Installers set the pan limits of a camera head by sliding two dogs round this fixed ring, 3,000 of which are needed a year for indoor use. Heights are from its seat, a flat face with a 30 mm pilot 2 mm high and M3 threads at radius 24 and 90, 225 and 315 degrees: each dog spans 12 degrees, straddles a rim 74 mm across and 3.5 mm thick, and is locked by a radial M3 screw at height 5.5, and at full travel the dogs must rest at 90 degrees plus and minus 7.5. The ring must also stop a 4 mm pin that circles at radius 26 with its end at height 19.5, standing at 0 degrees in mid-travel, after 173 degrees either way and against 10 N m by hand; a turning skirt begins at height 12.5, and there is free height up to 24 between radii 20 and 28, and up to 20 out to radius 29.

A rim, a datum rib and a stop fin all rise from one floor, so the ring is die-cast in A380 and drawn along its axis. The track for the dog screws would be an undercut in that die, so it is turned afterwards. Its floor is 71 mm across, which leaves it 1.4 mm deep in the drafted rim: a screw backed off two turns, 1 mm, still keeps its dog on.

The rim ends at height 9, below the skirt, with a rounded edge for the dogs' jaws. A rib 3 degrees wide at 90 degrees holds the dogs apart at full travel.

The fin stands at 180 degrees and reaches height 23, so the pin overlaps it by 3.5 mm. Its upper end is at most 2.4 mm wide, to leave the travel free, and below that neck it spreads to 24 mm at the floor. By hand the pin presses with 10 / 0.026 = 385 N. At the neck, 2.25 mm lower, that makes about 175 MPa, slightly past the alloy's yield and well below its strength. A hard push may leave a small set, so this needs a test.

CAD program (CadQuery, mm):

```python
"""Pan ring. z = 0 is its seat; DRUM_TOP, RING_TOP, TRACK_Z, FIN_NECK and FIN_TOP count from the foot of the camera head, 37 mm lower."""

import math
import cadquery as cq

CORE_DRAFT = 1.5
ROOT_R = 0.6
DRUM_TOP = 37
BOSS_D = 30
RING_D, RING_WALL, RING_RIM, RING_DRAFT, RING_CORE_DRAFT = 74, 2.5, 3.5, 1.2, 2.5
RING_TOP, SADDLE_R = 46, 1  # a low, rounded rim under the skirt keeps the dogs' jaws short and their roots round
TRACK_Z, TRACK_W, TRACK_DEPTH = 42.5, 3.15, 1.5  # a dog's screw stays in the track when it is loosened by two turns
RING_SCREW_R, RING_SCREWS = 24, (90, 225, 315)  # uneven, so that the ring fits one way only
FIN_R, FIN_W, FIN_FOOT, FIN_NECK, FIN_TOP = (22.8, 27.8), 2.4, 24, 56, 60  # fixed pan stop
DOG_ANGLE = 7.5
DOG_SPAN = 12
DOG_IN = 29
DATUM_H = 4  # the rib that both dogs lie against at full travel


def polar(r, angle):
    return (r * math.cos(math.radians(angle)), r * math.sin(math.radians(angle)))


def slope(angle):
    return math.tan(math.radians(angle))


def lathe(profile):
    """Revolves a list of (diameter, z) about Z."""
    points = [(d / 2, z) for d, z in profile]
    return cq.Workplane("XZ").polyline(points).close().revolve(360, (0, 0), (0, 1))


def mirrored(*half):
    return (*half, *[(-x, y) for x, y in reversed(half)])


def sector(inside, outside, half, middle):
    """Part of a ring, half degrees to each side of the middle angle."""
    start, end = middle - half, middle + half
    return (
        cq.Workplane("XY", origin=(0, 0, RING_WALL))
        .moveTo(*polar(inside, start))
        .lineTo(*polar(outside, start))
        .threePointArc(polar(outside, middle), polar(outside, end))
        .lineTo(*polar(inside, end))
        .threePointArc(polar(inside, middle), polar(inside, start))
        .close()
    )


RING_H, TRACK_AT = RING_TOP - DRUM_TOP, TRACK_Z - DRUM_TOP
RING_BORE = RING_D - 2 * RING_RIM


def stop_fin():
    """A curved wall that the turntable's stop pin meets three degrees past either end of the pan travel."""
    neck, top = FIN_NECK - DRUM_TOP, FIN_TOP - DRUM_TOP
    inside, outside, spread = 2 * FIN_R[0], 2 * FIN_R[1], 2 * (top - RING_WALL) * slope(CORE_DRAFT)
    foot = 2 * (DOG_IN + 1)
    fin = lathe([
        (0, 0), (foot, 0), (foot, RING_WALL),
        (outside + spread, RING_WALL), (outside, top), (inside, top), (inside - spread, RING_WALL),
        (0, RING_WALL),
    ])
    # the inside corners where the wall rises from its foot
    fin = fin.edges(cq.selectors.RadiusNthSelector(0) + cq.selectors.RadiusNthSelector(3)).fillet(ROOT_R)
    side = mirrored((FIN_FOOT / 2, RING_WALL), (FIN_W / 2, neck), (FIN_W / 2 - (top - neck) * slope(CORE_DRAFT), top))
    return fin.intersect(cq.Workplane("YZ").polyline(side).close().extrude(-RING_D / 2))


def ring_casting():
    pilot = BOSS_D + 0.3
    ring = lathe([
        (pilot, 0),
        (RING_D, 0),
        (RING_D - 2 * RING_H * slope(RING_DRAFT), RING_H),
        (RING_BORE, RING_H),
        (RING_BORE - 2 * (RING_H - RING_WALL) * slope(RING_CORE_DRAFT), RING_WALL),
        (pilot - 2 * RING_WALL * slope(3), RING_WALL),
    ])
    ring = ring.edges(cq.selectors.RadiusNthSelector(2)).fillet(1)  # around the floor
    ring = ring.faces(">Z").edges().fillet(SADDLE_R)
    # the dogs can't be slid past this rib
    rib = sector(DOG_IN + 1, RING_BORE / 2 + 1, DOG_ANGLE - DOG_SPAN / 2, 90).extrude(DATUM_H, taper=CORE_DRAFT)
    return ring.union(stop_fin()).union(rib)


floor, low, high = RING_D - 2 * TRACK_DEPTH, TRACK_AT - TRACK_W / 2, TRACK_AT + TRACK_W / 2
track = lathe([(floor, low), (RING_D + 2, low), (RING_D + 2, high), (floor, high)])
screw_holes = (
    cq.Workplane("XY")
    .pushPoints([polar(RING_SCREW_R, a) for a in RING_SCREWS])
    .circle(3.4 / 2)
    .extrude(RING_WALL)
)

result = ring_casting().cut(track).cut(screw_holes)
```
